Cover the back half of a finger segment on a robotic hand. It keeps dirt and threads out of the joint and shuts in a loose pin.

Datum: the joint's axle, along y at x = z = 0; z runs toward the fingertip and +x is the back. The segment is a printed fork, 18.4 mm wide, from z = −11.5 to 4. It is 15 mm deep up to z = −4 and 9 above. On each side, at x = 0, it has a rib 1.3 mm wide and 0.9 high. Beside the rib lies a groove, 0.5 mm deep, out to x = 2.8, from z = −10 to −2.5. The pin is 1.5 × 18 mm, along y at x = 5.6, z = −6.8.

The next segment's tongue, 5.4 mm wide, reaches x = 7.5 and swings away from you. That segment's own cover starts at z = 14.7.

It must come off by hand, without tools, for tendon repairs. 45 a year.

This is a thin shell that has to snap on and pull off. I print it in ABS, standing, so that the side walls flex along the layers and not across them.

It is 21 mm wide with 1.2 mm side walls and a crowned back, and it runs from z = −11.3 to 13.3. The whole top edge, sides and back, stands at that height and leaves 1.4 mm to the next cover when the finger is straight. If it sloped down from the seam to a back at z = 9.5 to 10.6, 4 to 5 mm would lie open on both sides of the tongue, and dirt and threads would get in there even with a straight finger. The next segment swings away from the edge, so it stays clear, but a bent joint still opens there, and what is finer than 1.4 mm can get into a straight one too.

Two barbs hook 0.32 mm behind the fork's surface, in the grooves. Over roughly 5.3 mm of free wall this bends the ABS by about 1.5 × 1.2 × 0.32 / 5.3² = 2 %. The barbs' backs slope at 45°, so a firm pull releases them. A gap in each barb clears the end of the pin, and the walls beside it keep the pin in.

Inside, a channel 6.4 mm wide stands 0.4 mm off the tongue, so the moving joint never pushes the cover off. The side walls curve in toward the joint at the top.

The part in build123d (millimetres):

```python
"""Back cover."""

from build123d import *

FIT = 0.2  # play a side between printed pieces
PITCH = 26
FORK_D = 15
FORK_W = 18.4
FLOOR_Z = -11.5
SHOULDER_Z = -4
EAR_W = 9
EAR_TOP = 4
CATCH = (2.8, 0.5, -10, -2.5)  # groove for the covers' barbs: reach from the middle, depth, start, end
CATCH_PLAY = 0.1
BARB = 0.42
BARB_RAMP = 1.2
AXLE_HEAD = (3.5, 0.4)  # diameter and thickness of the axle's head; only the front cover makes room for it
PIN_D = 1.5
PIN_Z = -6.8
COVER_W = 21
COVER_D = (19.6, 17.2)  # over the crown, at the sides
COVER_Z = (-11.3, 4, 13.3)  # bottom, start of the rounding, top
COVER_CORNER = 1.2
COVER_TAPER = 1
COVER_WALL = 1.2
COVER_PLAY = 0.05
COVER_RELIEF = (0.4, 6.4)  # the next tongue never touches the back cover: gap, width
COVER_BRIDGE_Z = -8
COVER_WINDOW = 13.8
SEAM = 1.6
LOW = (Align.CENTER, Align.CENTER, Align.MIN)


def outline(points, plane=Plane.XY):
    """A closed sketch through points."""
    with BuildSketch(plane) as sketch:
        with BuildLine():
            Polyline(points, close=True)
        make_face()
    return sketch.sketch


def cover_section(z, crown, side, half, corner):
    """The half on +x of a phalanx's section: flat sides and a crowned face."""
    with BuildSketch(Plane.XY.offset(z)) as section:
        with BuildLine():
            Polyline((side, -half), (SEAM / 2, -half), (SEAM / 2, half), (side, half))
            ThreePointArc((side, half), (crown, 0), (side, -half))
        make_face()
        fillet(section.vertices().group_by(Axis.X)[-1], corner)
    return section.sketch


def arch(plane, half, spring, top, taper):
    """An upright band, 2 x half wide, whose sides curve in by taper between the heights spring and top."""
    with BuildSketch(plane) as band:
        with BuildLine():
            Polyline((0, top), (0, 2 * FLOOR_Z), (half, 2 * FLOOR_Z), (half, spring))
            TangentArc((half, spring), (half - taper, top), tangent=(0, 1))
            Line((half - taper, top), (0, top))
        make_face()
        mirror(about=Plane.YZ)
    return band.sketch


def barbs(square=False):
    """The two barbs inside a cover, with a lead-in toward the seam. Their backs slope at 45 degrees, so that a pull of 30 N takes the cover off;
    those of the open front cover are square, as a fingertip spreads its horns."""
    reach, _, start, end = CATCH
    wall = COVER_W / 2 - COVER_WALL
    root = reach - CATCH_PLAY + (0 if square else wall - FORK_W / 2)
    with BuildPart() as part:
        extrude(outline([(SEAM / 2, wall), (SEAM / 2 + BARB_RAMP, wall - BARB), (root if square else root - BARB, wall - BARB), (root, wall)], Plane.XY.offset(start)), end - start, dir=(0, 0, 1))
        extrude(outline([(wall, start), (wall, end), (wall - BARB, end - BARB), (wall - BARB, start + BARB)], Plane.YZ), root, dir=(1, 0, 0), mode=Mode.INTERSECT)
        with Locations((0, 0, PIN_Z)):  # a gap for the spring pin's end
            Box(FORK_D, COVER_W, PIN_D + 0.3, mode=Mode.SUBTRACT)
        mirror(about=Plane.XZ)
    return part.part


front = False

bottom, spring, top = COVER_Z
crown = COVER_D[0] / 2
with BuildPart() as part:
    extrude(cover_section(bottom, crown, COVER_D[1] / 2, COVER_W / 2, COVER_CORNER), top - bottom, dir=(0, 0, 1))
    extrude(arch(Plane.YZ, COVER_W / 2, spring, top, COVER_TAPER), crown, mode=Mode.INTERSECT)
    if front:
        with BuildSketch(Plane.XZ):  # the next segment swings down over this top edge; the back cover's stays level, to close the joint
            with BuildLine():
                TangentArc((SEAM / 2, top), (crown, spring), tangent=(1, 0))
                Polyline((crown, spring), (crown + 1, spring), (crown + 1, top + 1), (SEAM / 2, top + 1), (SEAM / 2, top))
            make_face()
        extrude(amount=COVER_W, both=True, mode=Mode.SUBTRACT)
        with BuildSketch(Plane.XZ):  # room for the cheeks alone: round them the horns stay thick
            with Locations((0, bottom)):
                Rectangle(FORK_D + 2 * COVER_PLAY, SHOULDER_Z + FIT - bottom, align=(Align.CENTER, Align.MIN))
                Rectangle(EAR_W + 2 * FIT, EAR_TOP + FIT - bottom, align=(Align.CENTER, Align.MIN))
        extrude(amount=COVER_W / 2 - COVER_WALL, both=True, mode=Mode.SUBTRACT)
        with BuildSketch(Plane.YZ):
            with Locations((0, COVER_BRIDGE_Z)):
                RectangleRounded(COVER_WINDOW, PITCH, 1.5, align=(Align.CENTER, Align.MIN))
        extrude(amount=crown + 1, mode=Mode.SUBTRACT)
        with Locations(Rot(-90, 0, 0)):  # the axle passes the seam on this side
            Cylinder(AXLE_HEAD[0] / 2 + FIT / 2, COVER_W, align=LOW, mode=Mode.SUBTRACT)
    else:
        room = arch(Plane.YZ, COVER_W / 2 - COVER_WALL, spring, top + 0.5, COVER_TAPER)
        extrude(room, FORK_D / 2 + COVER_PLAY, mode=Mode.SUBTRACT)
        with Locations((0, 0, PIN_Z)):
            Box(FORK_D + 2 * COVER_RELIEF[0], COVER_RELIEF[1], PITCH, align=LOW, mode=Mode.SUBTRACT)
    add(barbs(square=front))

result = part.part
```
